Please design the front cover of a moving screwdriving head. It hides a belt, two pulleys and a guide from the operator's fingers.

Datum: the front face of the head's back plate, forward positive; x from the middle; z from the middle of the bridge behind. The plate is 89.6 wide and 10 thick. Its edges have M3 threads 5 behind the front face, at z −108, −21 and 65. The parts to cover reach 20.5 forward and from z −122 to 176.2, and a plate already closes them below. Foremost among them is a fixed guard with its face at 20.5: a strip 15 wide in the middle from z −74 to 119, and 86.6 wide above and below that.

A carrier 31 wide comes out through the cover. Over its travel it spans z −70 to 115. The tool slide it holds starts 25 forward, is 36 wide and hangs down past the cover's lower end; its top is at z 65 when it is lowest. The cover must go on and off with carrier and slide in place; above it there is free room.

A motor housing, 92 wide, stands behind from z 99 to 179, with its front edge level with the plate's front face. It goes on after the cover and comes off before it. The head speeds up at 6 m/s². 200 a year.

The cover must pass between the inner parts, at 20.5 mm, and the slide, at 25. I fold it from 1.2 mm steel with its front from 20.8 to 22, which leaves 0.3 mm behind and 3 mm ahead. It is laser cut, folded on three sides and powder coated.

It comes on from above, over the carrier, so the slot is open at the bottom. It is 33 mm wide, 1 mm more than the carrier at each side, and ends at z 133, 18 mm above the carrier's highest point. The guard's strip fills its middle and leaves 9 mm at each side.

These gaps are not safe by themselves. With the slide's top at z 65 they lie open from there to z 119, and a finger gets in to the belt: ISO 13857 asks for 80 mm of depth behind such a slot, and here there are 22 at most. The cover can't close them, as the carrier runs there. So I ask the slide's designer to make the slide 70 mm taller at its top, to z 135 at its lowest. It then always covers the slot, 1.5 mm past each edge and 3 mm ahead, which is too narrow for a finger. Over the carrier's 100 mm of travel its top rises to z 235, in the free room above the head. The cover suits the taller slide as it is, and still lifts off behind it. The head must not run with the shorter slide.

The sides lie on the plate's edges, 92 mm over all, and six 3.4 mm holes take the screws. Above z 98.7 they are cut back to 0.3 mm in front of the plate's face, which makes room for the motor housing. The folded top at z 179 closes the upper pulley. The lower end stays open for the slot.

The model, in CadQuery:

```python
"""Z cover. Forward is -y here; x and z are as in the brief."""

import cadquery as cq

CLEAR = {2.5: 2.9, 3: 3.4, 4: 4.5, 5: 5.5, 6: 6.6, 8: 9}
COVER = 1.2
PLATE = 10
HEAD_HALF = 46
HEAD_FRONT = -22
HEAD_TOP = 179
HEAD_BOTTOM = -123
BOX_BOTTOM = 99
HEAD_SCREW_Z = (-108, -21, 65)
SLOT_HALF = 16.5
SLOT_TOP = 133


def block(half, y, z):
    """A box centred on x = 0, over the spans y and z."""
    return cq.Workplane("XY", origin=(0, y[0], z[0])).box(
        2 * half, y[1] - y[0], z[1] - z[0], centered=(True, False, False)
    )


def make_z_cover():
    tangent = 2 * COVER

    # Front and sides, folded from one sheet
    height = (HEAD_BOTTOM, HEAD_TOP - tangent)
    inside = (
        block(HEAD_HALF - COVER, (HEAD_FRONT + COVER, PLATE), height)
        .edges("|Z and <Y")
        .fillet(COVER)
    )
    cover = (
        block(HEAD_HALF, (HEAD_FRONT, PLATE), height)
        .edges("|Z and <Y")
        .fillet(tangent)
        .cut(inside)
        .cut(block(HEAD_HALF, (-0.3, PLATE), (BOX_BOTTOM - 0.3, HEAD_TOP)))
    )

    # Top, folded back from the front
    under = (
        block(HEAD_HALF - tangent, (HEAD_FRONT + COVER, -0.3), (HEAD_TOP - 10, HEAD_TOP - COVER))
        .edges("|X and <Y and >Z")
        .fillet(COVER)
    )
    top = (
        block(HEAD_HALF - tangent, (HEAD_FRONT, -0.3), (HEAD_TOP - 10, HEAD_TOP))
        .edges("|X and <Y and >Z")
        .fillet(tangent)
        .cut(under)
        .union(block(HEAD_HALF, (HEAD_FRONT + tangent, -0.3), (HEAD_TOP - COVER, HEAD_TOP)))
    )

    # Slot in the front, open at the bottom
    slot = (
        block(SLOT_HALF, (HEAD_FRONT, HEAD_FRONT + COVER), (HEAD_BOTTOM - 10, SLOT_TOP))
        .edges("|Y")
        .fillet(2)
    )

    # Screw holes through both sides
    screws = (
        cq.Workplane("YZ", origin=(-HEAD_HALF, 0, 0))
        .pushPoints([(PLATE / 2, z) for z in HEAD_SCREW_Z])
        .circle(CLEAR[3] / 2)
        .extrude(2 * HEAD_HALF)
    )
    return cover.union(top).cut(slot).cut(screws)


result = make_z_cover()
```
